Copper coils bend round the ends of an armature's iron core, and the wire must touch neither the core's edges nor the shaft. One design has to serve both ends; that makes 100,000 a year.

The datum is the core's end face. The core is 41 mm across, with twelve teeth 2.8 mm wide and slots from 9.6 to 18.9 mm radius with 2.2 mm mouths. It has two 1.6 mm holes on opposite sides, 7.3 mm from the axis and in line with slots, and four 2 mm dimples at 8 mm radius, which stand out by 0.25 mm at one end.

The shaft is 11 mm thick at the commutator's end and 10 mm at the other. The commutator's hub starts 13 mm from the core and has a notch 2.5 mm wide and 1.8 mm deep, in line with a slot; its bars must line up with the slots. The coils pile up to 11.3 mm. In a stall they reach 180 °C for a short time.

Glass-filled PA6 stays stiff enough for a short 180 °C and moulds thin, so the whole part is one shot.

A star 1.2 mm thick repeats the core's teeth and slots, so the wire bends over plastic instead of a sharp steel edge. Its outside is 40.4 mm, 0.3 mm inside the core all round, and cannot reach the magnets. A sleeve 13.4 mm across runs out to 13 mm. It covers the shaft past the top of the coils and just fills the space to the commutator.

Two 1.45 mm pegs, 2 mm long, set the star to the slots. A key on the sleeve's end, 2.4 mm wide and 1.5 mm long, enters the hub's notch. Pegs and key together time the commutator's bars to the slots without a jig.

Four shallow recesses clear the core's dimples, so the star lies flat at either end. At the far end the key has nothing to do, which costs less than a second mould.

The part in CadQuery (millimetres):

```python
"""End insulator. Star that is pegged to the end of the stack, with a sleeve that keeps the coils off the shaft and is keyed to the commutator."""

from math import asin, cos, degrees, radians, sin, tan
import cadquery as cq

DRAFT = 1
COMMUTATOR_BORE = 11
SLOTS, ROTOR_D, TOOTH, SLOT_ROOT_R, SLOT_TOP_R, SLOT_MOUTH = 12, 41, 2.8, 9.6, 18.9, 2.2
DIMPLES, DIMPLE_R, DIMPLE_D, DIMPLE = 4, 8, 2, 0.25  # half-sheared interlocks
LOCATOR_R = 7.3
LOCATOR_D = 1.45
LOCATOR_LENGTH = 2
INSULATOR_T = 1.2
SLEEVE_D = 13.4
SLEEVE_LENGTH = 13
TIMING_KEY = (2.4, 1.5)  # width and length; it sets the commutator's bars to the slots


def polar(r, angle):
    return r * cos(radians(angle)), r * sin(radians(angle))


def lean(depth, angle=DRAFT):
    """What the draft takes off a side over that depth."""
    return depth * tan(radians(angle))


def cone(d, start, end, angle=DRAFT):
    """A round boss or core pin on the z axis, d across at z = start."""
    return (
        cq.Workplane("XZ")
        .polyline([(0, start), (d / 2, start), (d / 2 - lean(abs(end - start), angle), end), (0, end)])
        .close()
        .revolve(360, (0, 0), (0, 1))
    )


def open_slot(thickness):
    """An armature slot on +x between two parallel teeth, with its mouth."""
    half = 180 / SLOTS
    root = half - degrees(asin(TOOTH / 2 / SLOT_ROOT_R))
    top = half - degrees(asin(TOOTH / 2 / SLOT_TOP_R))
    return (
        cq.Workplane("XY")
        .moveTo(*polar(SLOT_ROOT_R, -root))
        .lineTo(*polar(SLOT_TOP_R, -top))
        .threePointArc((SLOT_TOP_R, 0), polar(SLOT_TOP_R, top))
        .lineTo(*polar(SLOT_ROOT_R, root))
        .threePointArc((SLOT_ROOT_R, 0), polar(SLOT_ROOT_R, -root))
        .close()
        .extrude(thickness)
        .edges("|Z")
        .fillet(1)
        .union(
            cq.Workplane("XY")
            .center(ROTOR_D / 2 - 1, 0)
            .rect(4, SLOT_MOUTH)
            .extrude(thickness)
        )
    )


def armature_star(d, bore, thickness):
    slot = open_slot(thickness).val()
    return (
        cq.Workplane("XY")
        .circle(d / 2)
        .circle(bore / 2)
        .extrude(thickness)
        .polarArray(0, 0, 360, SLOTS)
        .eachpoint(lambda loc: slot.moved(loc), combine="cut")
    )


def dimple_places():
    return [polar(DIMPLE_R, 45 + 360 * k / DIMPLES) for k in range(DIMPLES)]


def locator_places():
    return [(-LOCATOR_R, 0), (LOCATOR_R, 0)]


width, length = TIMING_KEY
key = cq.Workplane("XY", origin=(COMMUTATOR_BORE / 2 - 0.5, 0, SLEEVE_LENGTH)).box(
    (SLEEVE_D - COMMUTATOR_BORE) / 2 + 0.2, width, length, centered=(False, True, False)
)
locator = cone(LOCATOR_D, 0, -LOCATOR_LENGTH).faces("<Z").edges().fillet(0.3)
dimple = cone(DIMPLE_D + 0.3, 0, DIMPLE + 0.1)

insulator = (
    armature_star(ROTOR_D - 0.6, COMMUTATOR_BORE, INSULATOR_T)
    .union(cone(SLEEVE_D, INSULATOR_T, SLEEVE_LENGTH, 0.6))
    .union(key)
    .cut(cone(COMMUTATOR_BORE + 0.4, SLEEVE_LENGTH + length, 0, 0.6))
)
for x, y in locator_places():
    insulator = insulator.union(locator.translate((x, y, 0)))
for x, y in dimple_places():
    insulator = insulator.cut(dimple.translate((x, y, 0)))

result = insulator
```
